- Covers the back of a wafer rinser's wet chamber, where valves and a 130 °C gas heater lie. It needs a tool to open, and must come off with all four lines connected.
- Datum: the cabinet's middle and the underside of the deck, seen from behind.
- Cabinet: 460 mm wide. The opening runs from the deck up to a shelf whose top is at 532 mm.
- Side walls: 12 mm thick, with M5 threads in their rear edges, 224 mm each side, at 56, 281 and 506 mm. The cabinet is welded, so each thread may lie 0.8 mm off.
- Nitrogen and water inlets: 17 mm across, 172 and 94 mm right, 54 mm up.
- Drain pipe: 32 mm, 71 mm left, 46 mm up. Exhaust pipe: 38 mm, 47 mm left, 96 mm up.
- Hoses begin 14 mm behind the walls' edges.
- Inside, the inlets' bracket stands 14 mm from the walls' edges, 73 to 193 mm right and up to 78 mm. The drain box stands 39 mm from them, 16 to 126 mm left and up to 132 mm.
- Heaters warm the chamber; there is no fan.
- It carries only itself. Build 200 a year.

All four lines lie in notches that are open at the lower edge. Once its six screws are out, the cover is drawn back a little and lifted, and nothing has to be disconnected. With closed holes, every line would have to come off first.

Each inlet has a notch 32 mm wide. Drain and exhaust are only 24 mm apart sideways, so they share one notch, 76 mm wide and 122 mm high, which leaves 7 mm beside the exhaust pipe.

The cover is routed from polypropylene sheet. Since it carries nothing, 6 mm is enough; it weighs about 1.2 kg, easy to lift off with both hands. It measures 460 x 532 mm, so it laps the edges of walls, deck and shelf.

The screw holes are 6.6 mm wide, so that an M5 screw can shift 0.8 mm each way, which the welded cabinet needs. The usual 5.5 mm would allow only 0.25 mm. A button head, 9.5 mm across, still laps the hole's edge by 0.65 mm when the screw stands 0.8 mm off.

Ten slots of 120 x 6 mm, centred 70 mm below the top edge, let warm air out while cool air enters round the pipes. They are too narrow for a finger. The notches are not, but close behind them the inlets' bracket and the drain box bar the way to the heater.

CAD program (build123d, mm):

```python
"""Rear cover. Seen from behind; inlets, drain and exhaust lie in notches of its lower edge, so that it lifts off with all four connected.
Heights are measured from the floor, 484 mm below the underside of the deck."""

from build123d import *

CLEAR = {3: 3.4, 4: 4.5, 5: 5.5, 6: 6.6, 8: 9, 10: 11, 12: 13.5}
CASTOR_H = 70  # total height, floor to plate top
WIDTH = 460
UNDERSIDE = CASTOR_H
BASE_H = 434
TILT = 10
KNEE_Z = UNDERSIDE + BASE_H
WALL, SLAB, THIN = 12, 20, 6  # polypropylene sheet
SHELF_Z = 1010
PANEL_SCREW_X = 205
COVER_Z = (KNEE_Z - SLAB, SHELF_Z + THIN)
COVER_SCREWS, COVER_INLET_D, COVER_DRAIN_D = (540, 765, 990), 32, 52  # its notches clear the inlets' nuts and the exhaust hose
VENT, VENT_PITCH, VENT_ROWS = (120, 6), 14, (70, 320)
AXIS_AT = (10, 320)  # the rotor's axis on the leaning panel
TROUGH_AT = (61, -174)
TROUGH_R = 18
DRAIN_D = 32
SPIGOT_T = 1.5
DRAIN_AT = (TROUGH_AT[0], TROUGH_AT[1] - TROUGH_R + DRAIN_D / 2 - SPIGOT_T)
INLETS_X = (-172, -94)
INLET_H = 34
HOSE_KNEE = 350
BOX = (110, 140, 100)
BOX_Y = 450
EXHAUST_AT = (24, 70)
FACE = Pos(0, 0, KNEE_Z) * Rot(90 - TILT, 0, 0)
BOWL = FACE * Pos(*AXIS_AT)
UP = (Align.CENTER, Align.CENTER, Align.MIN)


def both_sides(heights, x=PANEL_SCREW_X):
    return [(side * x, h) for h in heights for side in (-1, 1)]


def pierce(d, *places):
    with Locations(*places):
        Hole(d / 2)


def deep(depth, u=0, v=0, frame=BOWL):
    return frame * Pos(u, v, -depth)


COVER_SCREWS_AT = both_sides(COVER_SCREWS, (WIDTH - WALL) / 2)
HOSE_CORNER = deep(HOSE_KNEE, *DRAIN_AT).position
BOX_AT = (HOSE_CORNER.X, BOX_Y + BOX[1] / 2)

with BuildPart() as cover:
    with Locations((0, sum(COVER_Z) / 2)):
        Box(WIDTH, COVER_Z[1] - COVER_Z[0], THIN, align=UP)
    with BuildSketch():
        with Locations((0, COVER_Z[1] - VENT_ROWS[0])):
            with GridLocations(VENT[0] + 30, VENT_PITCH, 2, 5):
                SlotOverall(*VENT)
        with Locations(*[(-x, COVER_Z[0]) for x in INLETS_X]):
            SlotCenterToCenter(2 * (SLAB + INLET_H), COVER_INLET_D, rotation=90)
        with Locations((EXHAUST_AT[0] / 2 - BOX_AT[0], COVER_Z[0])):
            RectangleRounded(EXHAUST_AT[0] + COVER_DRAIN_D, 2 * (SLAB + THIN + EXHAUST_AT[1]) + COVER_DRAIN_D, COVER_DRAIN_D / 2)
    extrude(amount=THIN, mode=Mode.SUBTRACT)
    pierce(CLEAR[6], *COVER_SCREWS_AT)  # wide for M5 screws: they float 0.8 each way, which the welded cabinet needs

result = cover.part
```
